- A raised edge round the doorway of an electrical column. It keeps water that runs down the wall out of the doorway, and presses into the door's seal.
- Datum: centre of the doorway on the wall's outer face; y outward.
- Wall: stainless sheet from y -1.2 to 0. The doorway is 244 wide and 824 high, with corner radius 12.
- Door, shut: inner face at y 11.8.
- Seal: foam on the door, 6 thick when free. Its band lies between 234 x 814 and 264 x 844, and it seals when squeezed by about a third.
- A gear plate 240 wide has to pass through the finished doorway.
- Load: only the foam's pressure, and knocks when gear is fitted.
- The column is wiped daily with damp cloths and has 220 V inside.
- 200 columns a year, one each.

A cut sheet edge alone would lie flush with the wall, and water could run straight over it into the column. This rim stands 7.8 mm proud, so water from above meets a step and is led round the doorway.

- **Height 9.** It starts level with the wall's inner face and ends at y 7.8. The free foam reaches down to y 5.8, so the edge sinks in 2 mm, a third of its thickness.
- **Thickness 1.2.** It matches the wall for welding. It also leaves 241.6 mm clear for the 240 mm gear plate; a 2 mm strip would leave exactly 240, with no play.
- **Outline 244 x 824, corners 12.** Its edge meets the foam at least 3.8 mm inside the band.

The rim is one laser-cut strip of 304, rolled at the four corners and welded shut. Its seam lies in the middle of the bottom run, away from the bends. It is brushed after welding.

CAD program (FreeCAD, mm):

```python
"""Door rim. A strip round the opening, with its seam below: it leads water past, and its edge presses into the door's seal.

Here z points outward and starts at the wall's inner face, so z 0 is y -1.2 in the brief; y points up.
"""

import FreeCAD as App
import Part
from FreeCAD import Vector

COLUMN_T = 1.2
DOOR_W = 270
DOOR_H = 850
DOOR_LAP = 13
OPENING = (DOOR_W - 2 * DOOR_LAP, DOOR_H - 2 * DOOR_LAP)
OPENING_R = 12
RIM_H = 9


def rounded_box(w, h, r):
    box = Part.makeBox(w, h, RIM_H, Vector(-w / 2, -h / 2, 0))
    return box.makeFillet(r, [e for e in box.Edges if e.BoundBox.ZLength > RIM_H / 2])


outer = rounded_box(*OPENING, OPENING_R)
inner = rounded_box(OPENING[0] - 2 * COLUMN_T, OPENING[1] - 2 * COLUMN_T, OPENING_R - COLUMN_T)
seam = Part.makeBox(0.3, DOOR_H, RIM_H, Vector(-0.3 / 2, -DOOR_H, 0))
rim = outer.cut(inner).cut(seam)

result = rim
Part.show(result)
```
